Behind the table of an assembly bench there is an opening 1,260 mm wide and 800 mm high. Please design the wall that fills it, so that parts and hands stay on the operator's side. It need not be seen through.

The frame round it is slotted aluminium profile. The slots face the opening on all four sides, 10.2 mm wide and 13.5 mm deep. In the two upright slots a rubber gasket grips a 5 mm edge up to 9 mm deep. The top and bottom slots have no gasket. The wall is slid down from above before the upper rail goes on.

Expect a hand to lean on its middle with 50 N, and the odd dropped tool. Dry hall, 20 a year.

A wall that gets knocked by tools should bend and not shatter, so I choose opaque polycarbonate sheet. At 5 mm it suits the gasket, and a router cuts it to size without tooling.

The panel is 1,278 x 824 mm. The width puts 9 mm into each gasket. The height puts 12 mm into the top and bottom slots, which leaves 3 mm free in all. If the panel settles onto the floor of the lower slot, the upper edge still sits 10.5 mm deep.

A 50 N push at the middle bows a plate of this size by roughly 17 mm. That draws opposite edges together by about 1 mm, far less than the grip, so it cannot spring out. The corners have a 4 mm radius. There are no holes, because the slots hold it all round.

The part in FreeCAD (millimetres):

```python
"""Lower wall panel."""

import FreeCAD as App
import Part
from FreeCAD import Vector

P = 45
PANEL_T = 5
PANEL_GRIP = 9
PANEL_SEAT = 12
SPAN = 1260
TABLE_Z = 900
STATION_RAIL_Z = 1745


def rounded(w, h, r, t):
    box = Part.makeBox(w, h, t, Vector(-w / 2, -h / 2, -t / 2))
    corners = [e for e in box.Edges if e.BoundBox.ZLength > t / 2]
    return box.makeFillet(r, corners)


w, h = SPAN, STATION_RAIL_Z - TABLE_Z - P  # clear width and height of the opening

result = rounded(w + 2 * PANEL_GRIP, h + 2 * PANEL_SEAT, 4, PANEL_T)
Part.show(result)
```
